We need a small carrier for a toy robot's side ornaments, 100,000 a year. It sits on a long cross axle and holds a wing and a horn beside it, so that neither can turn.

Take the long axle as datum. It passes right through. The horn's axle end comes in from the front, 8.0 mm outboard. The wing's comes in from the rear, 16.0 mm outboard. All three axes are parallel and in one plane, and both ends are 6.8 mm long. The axles are 4.6 mm across, with arms 1.85 mm wide one way and 1.75 mm the other. A child may fit them at any quarter turn.

Neighbours on the long axle leave 8.2 mm along it. Holes in this building system have a 6.2 x 0.8 mm recess at each face. Children push and pull the joints by hand, with 40 N at most. Indoor use.

Three parallel axles that mustn't turn ask for three cross holes in a row, 8.0 mm apart. All run the same way, so a mould of two halves does it without side cores. ABS is tough and shrinks little, which keeps the holes on pitch.

The beam is 7.8 mm thick, 0.4 mm less than the room, and 7.4 mm wide. That leaves 1.3 mm beside each hole's arms. The holes have 1.8 mm arms both ways, so the axle's 1.85 mm arms are 0.05 mm tight at any quarter turn. That is finer than ordinary moulding: the arms of the axle, and those of the hole where it is narrowest, must be held to ±0.02 mm, which keeps them 0.01 to 0.09 mm tight.

Each hole is narrowest at mid-thickness and opens towards both faces. A 6.8 mm end reaches past that waist from either side, and the short grip lets a child push the long axle through. Small three-cornered pockets, 1.2 mm deep, thin the lumps between the holes, where the plastic would sink.

The model, in FreeCAD:

```python
"""Axle beam 3."""

import FreeCAD as App
import Part
from FreeCAD import Vector
from math import hypot, radians, tan

PITCH = 8
GAP = 0.1                       # each piece stops this short of its grid cell
THICK = PITCH - 2 * GAP         # a beam along its holes
WIDE = 7.4                      # a beam across its holes
HALF, ROUND = THICK / 2, WIDE / 2
HOLE = 4.8
RECESS_D, RECESS = 6.2, 0.8
ARM = 1.8
WAIST_RAMP, WAIST_EASE = 1, 0.08        # the waist is short, so that a hand can push an axle through
DRAFT, FINE_DRAFT = 1, 0.6      # beams and holes taper from the parting
SLOPE = tan(radians(DRAFT))

ORIGIN = Vector(0, 0, 0)
X, Y, Z = Vector(1, 0, 0), Vector(0, 1, 0), Vector(0, 0, 1)


def outline(points):
    return Part.Face(Part.makePolygon([*points, points[0]]))


def both_ends(points):
    """Points (half width, height) from z = 0 up, repeated below it."""
    return [*[(r, -z) for r, z in reversed(points) if z], *points]


def bar(points, length):
    """A bar along X from x = 0, with (half width, height) on each side of its middle."""
    side = both_ends(points)
    profile = [Vector(0, y, z) for y, z in side] + [Vector(0, -y, z) for y, z in reversed(side)]
    return outline(profile).extrude(Vector(length, 0, 0))


def peg(d, start, end):
    """A round boss or core pin that narrows from start to end."""
    height = abs(end - start)
    return Part.makeCone(d / 2, d / 2 - SLOPE * height, height, Vector(0, 0, start), Vector(0, 0, end - start))


def cross_core(length):
    """A cross hole from its waist at z = 0. The waist grips, a ramp leads into it, and the rest guides."""
    draft = tan(radians(FINE_DRAFT))
    rows = [(0, 0), (WAIST_RAMP, WAIST_EASE), (length, WAIST_EASE)]
    middle = Vector(-PITCH / 2, 0, 0)
    sides = bar([((ARM + ease) / 2 + draft * z, z) for z, ease in rows], PITCH).translated(middle)
    ends = bar([(HOLE / 2, 0), (HOLE / 2 + draft * length, length)], PITCH).translated(middle)
    arm = sides.common(ends.rotated(ORIGIN, Z, 90))
    return arm.fuse(arm.rotated(ORIGIN, Z, 90))


def axle_hole(length=THICK):
    pegs = [peg(RECESS_D + 0.02, end * (length / 2 + GAP), end * (length / 2 - RECESS)) for end in (1, -1)]
    return cross_core(length / 2 + GAP).fuse(pegs)


def core_pocket():
    """The small three-cornered pocket between two holes of a beam."""
    bottom, height = HALF - 1.2, 1.3
    points = [Vector(0, 0.9, bottom), Vector(1.05, 2.6, bottom), Vector(-1.05, 2.6, bottom)]
    # the draft moves each side out equally, so the triangle grows about its incentre
    inradius = 2.1 * 1.7 / (2.1 + 2 * hypot(1.05, 1.7))
    centre = Vector(0, 2.6 - inradius, bottom)
    growth = 1 + SLOPE * height / inradius
    top = [centre + (p - centre) * growth + Vector(0, 0, height) for p in points]
    return Part.makeLoft([Part.makePolygon([*row, row[0]]) for row in (points, top)], True, True)


def make_beam(long):
    last = (long - 1) * PITCH
    side = [(ROUND, 0), (ROUND - SLOPE * HALF, HALF)]
    profile = [Vector(0, 0, -HALF), *[Vector(0, -r, z) for r, z in both_ends(side)], Vector(0, 0, HALF)]
    end = outline(profile).revolve(ORIGIN, Z, 180)
    beam = bar(side, last).fuse([end.translated(Vector(last, 0, 0)), end.rotated(ORIGIN, Z, 180)]).removeSplitter()

    hole = axle_hole()
    holes = [hole.translated(Vector(n * PITCH, 0, 0)) for n in range(long)]
    beam = beam.cut(holes)

    pocket = core_pocket()
    turns = [pocket.rotated(ORIGIN, axis, angle) for axis, angle in ((Z, 0), (Z, 180), (X, 180), (Y, 180))]
    pockets = [turn.translated(Vector((n + 0.5) * PITCH, 0, 0)) for n in range(long - 1) for turn in turns]
    return beam.cut(pockets).removeSplitter()


result = make_beam(3)
Part.show(result)
```
